On one side of a robot's bending wrist, a soft cast-iron spigot, 70 mm across, must carry a thin ball bearing and a lip seal that both have 80 mm bores. From the wrist's centre along the bend axis, the spigot runs from 63 mm to a shoulder at 95 mm, the bearing (80 × 100 × 10 mm) sits at 68 to 78 mm and the seal (80 × 100 × 10 mm) at 81 to 91 mm. The joint swings 250° at up to 130°/s under some 5 kN of radial load, with grease inside and metal dust outside; bearing and seal are in place first and the spigot is pushed through them, 3,000 times a year.

Cast iron would soon be scored where a seal's lip rubs in metal dust, and the large casting it belongs to cannot sensibly be hardened. A small separate ring can.

It fills the 5 mm between spigot and bearing. It is turned from tube in 16MnCr5, case-hardened, and plunge-ground outside, which leaves no spiral marks for grease to follow under the lip.

The outside is 79.985 mm, a sliding fit in the bearing, because the spigot goes in last and must not press on the balls. The first 5 mm taper by 1.8 mm, so that the tip opens the seal's lip and does not fold it.

The bore is 70.08 mm. That leaves 0.04 mm all round for retaining compound, which holds the ring and also closes the gap to grease. At 32 mm long, it reaches from the spigot's end to its shoulder.

CAD program (build123d, mm):

```python
"""Fork sleeve."""

import math
from build123d import *

LEAD = 0.6  # lead-in of seats, spigots and shafts
SEAL_LEAD = (1.8, 5)
SLIP = 0.04
FLOAT = 0.015  # g6: the sleeve slides into the bearing
BEARINGS = {"6004": (20, 42, 12), "6007": (35, 62, 14), "6804": (20, 32, 7), "6816": (80, 100, 10), "6902": (15, 28, 7),
            "6211 2RS": (55, 100, 21),
            "6004 2RS": (20, 42, 12), "6007 2RS": (35, 62, 14), "6010 2RS": (50, 80, 16)}  # bore, outside, width
FORK_BEARING_Y = 68
FORK_SPIGOT, FORK_SLEEVE, FORK_R = 70, (FORK_BEARING_Y - SEAL_LEAD[1], 95), (BEARINGS["6816"][0] - FLOAT) / 2
SLEEVE_OUTSIDE = [(FORK_R - SEAL_LEAD[0], FORK_SLEEVE[0]), (FORK_R, FORK_BEARING_Y), (FORK_R, FORK_SLEEVE[1])]
SLEEVE_INSIDE = [(FORK_SPIGOT / 2 + SLIP, level) for level in FORK_SLEEVE]


def point(axis, level, spot=(0, 0)):
    u, v = spot
    return Vector({"X": (level, u, v), "Y": (u, level, v), "Z": (u, v, level)}[axis[-1]])


def rounds(corners):
    """Each corner as the start, middle and end of its arc, and the radius, positive where it turns left."""
    arcs = []
    for before, (u, v, *r), after in zip([corners[-1], *corners], corners, [*corners[1:], corners[0]]):
        here = Vector(u, v)
        if not r or not r[0]:
            arcs.append((here, here, here, 0))
            continue
        back, on = (Vector(*before[:2]) - here).normalized(), (Vector(*after[:2]) - here).normalized()
        half = math.acos(back.dot(on)) / 2
        leg, rise = r[0] / math.tan(half), r[0] / math.sin(half) - r[0]
        arcs.append((here + back * leg, here + (back + on).normalized() * rise, here + on * leg, math.copysign(r[0], on.cross(back).Z)))
    return arcs


def outline(plane, corners):
    arcs = rounds(corners)
    with BuildSketch(plane) as sketch:
        with BuildLine():
            for (start, middle, end, r), following in zip(arcs, [*arcs[1:], arcs[0]]):
                if r:
                    ThreePointArc(start, middle, end)
                Line(end, following[0])
        make_face()
    return sketch.sketch


def turned(axis, profile, spot=(0, 0)):
    """A profile revolved about an axis through the spot."""
    origin, out = point(axis, 0, spot), point(axis, 0, (0, -1))
    with BuildPart() as body:
        revolve(outline(Plane(origin, x_dir=out, z_dir=out.cross(point(axis, 1))), profile), Axis(origin, point(axis, 1)))
    return body.part


def broken(side, outward, lead=LEAD):
    """One side of a turned piece, listed toward +z, with a lead-in on every edge that stands out."""
    steps = [(side[0][0] - outward, side[0][1]), *side, (side[-1][0] - outward, side[-1][1])]
    points = []
    for (r0, z0), (r, z), (r1, z1) in zip(steps, steps[1:], steps[2:]):
        if r and z0 == z and (r - r0) * outward > lead:
            points += [(r - outward * lead, z), (r, z + lead)]
        elif r and z1 == z and (r - r1) * outward > lead:
            points += [(r, z - lead), (r - outward * lead, z)]
        else:
            points.append((r, z))
    return points


outside = SLEEVE_OUTSIDE
inside = SLEEVE_INSIDE

inside = inside or [(0, outside[0][1]), (0, outside[-1][1])]

result = turned("Z", broken(outside, 1) + broken(inside, -1)[::-1])
```
